Needed at 10,000 a year, this pinion drives the output wheel of a small robot servo at 3 : 1 and carries a larger driven wheel that must turn with it. It spins at up to about 270 rpm on a fixed, hardened 2.0 mm pin, in grease, between two bosses 4.7 mm apart. Measured from the lower boss, the output wheel lies at 0.1 to 2.5 mm and the driven wheel at 3.0 to 4.6 mm. The output wheel has 36 teeth of module 0.4 at 20°, shifted inward by 0.4 module, with its axis 9.6 mm away. Stalled, the pinion passes on 0.255 N m, and its play on the pin shows directly at the robot's limb.

The stall torque acts at 2.4 mm pitch radius, so 106 N bears on 2.4 mm of tooth: about 1,680 MPa on the flank. Case-hardened 16MnCr5 suits that and leaves a tough core.

Twelve teeth give 3 : 1. They are shifted outward by 0.4 module, which matches the wheel and is above the 0.30 that prevents undercut. They measure 5.88 mm over the tips.

A hob needs a free run, so the teeth are cut along all 4.5 mm. The top 1.6 mm is turned down to 5.0 mm and left soft, as a splined seat for the driven wheel. The shoulder between them sets that wheel's height.

The bore is reamed to 2.02 mm, with at most 0.017 mm more, to keep play small. About 1.05 mm of steel remains under the tooth roots. The ends leave 0.1 mm of float each, and the lower one is ground for thrust.

The part in CadQuery (millimetres):

```python
"""Third pinion, with its lower end at z = 0, 0.1 above the lower boss, and the driven wheel's seat upward.

The gears' heights, low and high, count from the case's bottom face, 13.7 below the top of that boss.
"""

from math import acos, cos, degrees, pi, radians, sin, tan
import cadquery as cq

LEAD_IN = 0.3


class Gear:
    def __init__(self, module, teeth, shift, low, high, addendum=1.0, thinning=0.02):
        self.module = module
        self.teeth = teeth
        self.shift = shift
        self.low = low  # heights of its two faces in the case
        self.high = high
        self.addendum = addendum  # in modules; a pinion's blank is turned smaller, for broad tips
        self.thinning = thinning  # this gear's share of the backlash

    @property
    def face(self):
        return self.high - self.low

    @property
    def outside(self):
        return self.module * (self.teeth + 2 * self.addendum + 2 * self.shift)

    @property
    def root(self):
        return self.module * (self.teeth - 2.5 + 2 * self.shift)


class Cluster:
    """A wheel pressed on the flanks of its pinion's turned-down teeth, free on a fixed pin."""

    def __init__(self, wheel, pinion, stub, bore):
        self.wheel = wheel
        self.pinion = pinion
        self.stub = stub  # diameter over the turned-down teeth
        self.bore = bore

    @property
    def low(self):
        return min(self.wheel.low, self.pinion.low)

    @property
    def high(self):
        return max(self.wheel.high, self.pinion.high)


PRESSURE_ANGLE = 20
FINE, COARSE = 0.3, 0.4  # modules of the driven wheel and of this pinion
SHIFTS = (0.55, 0.5, 0.45, 0.4)
LAST_THINNING = 0.01  # the mesh with the output wheel and this pinion's bore make most of the play at the servo's output, so this bore is reamed, on the smallest pin that a reamer here suits
THIRD = Cluster(Gear(FINE, 39, -SHIFTS[2], 16.7, 18.3), Gear(COARSE, 12, SHIFTS[3], 13.8, 16.7, addendum=0.95, thinning=LAST_THINNING),
                stub=5.0, bore=2.02)


def polar(radius, angle):
    return (radius * cos(radians(angle)), radius * sin(radians(angle)))


def half_tooth(gear, radius):
    """Half the angle of an involute tooth at that radius."""
    alpha, pitch = radians(PRESSURE_ANGLE), gear.module * gear.teeth / 2
    here = acos(min(pitch * cos(alpha) / radius, 1))
    thick = gear.module * (pi / 2 + 2 * gear.shift * tan(alpha)) - gear.thinning
    return degrees(thick / (2 * pitch) + tan(alpha) - alpha - tan(here) + here)


def toothed(gear):
    """A spur gear's outline, with a tooth on +x."""
    root, tip, step = gear.root / 2, gear.outside / 2, 360 / gear.teeth
    foot = max(root, gear.module * gear.teeth / 2 * cos(radians(PRESSURE_ANGLE)))
    outline = cq.Workplane("XY").moveTo(*polar(root, -half_tooth(gear, root)))
    for k in range(gear.teeth):
        mid = k * step
        rise, fall = ([polar(r, mid + side * half_tooth(gear, r)) for r in (foot, (foot + tip) / 2, tip)] for side in (-1, 1))
        gap = [polar(root, mid + a) for a in (half_tooth(gear, root), step / 2, step - half_tooth(gear, root))]
        outline = (
            outline.lineTo(*rise[0])
            .threePointArc(rise[1], rise[2])
            .threePointArc(polar(tip, mid), fall[2])
            .threePointArc(fall[1], fall[0])
            .lineTo(*gap[0])
            .threePointArc(gap[1], gap[2])
        )
    return outline.close()


def turned(profile):
    """Half a section, from (radius, height) corners, to revolve about z."""
    return cq.Workplane("XZ").polyline(profile).close()


def pinion_profile(gear):
    face, long, tip, stub = gear.pinion.face, gear.high - gear.low, gear.pinion.outside / 2, gear.stub / 2
    return [(stub - LEAD_IN, long), (stub, long - LEAD_IN), (stub, face), (tip, face), (tip, 0)]


gear = THIRD

r, long = gear.bore / 2, gear.high - gear.low
result = (
    turned([(r + LEAD_IN, 0), (r, LEAD_IN), (r, long - LEAD_IN), (r + LEAD_IN, long), *pinion_profile(gear)])
    .revolve(360, (0, 0, 0), (0, 1, 0))
    .intersect(toothed(gear.pinion).extrude(long), clean=True)
)
```
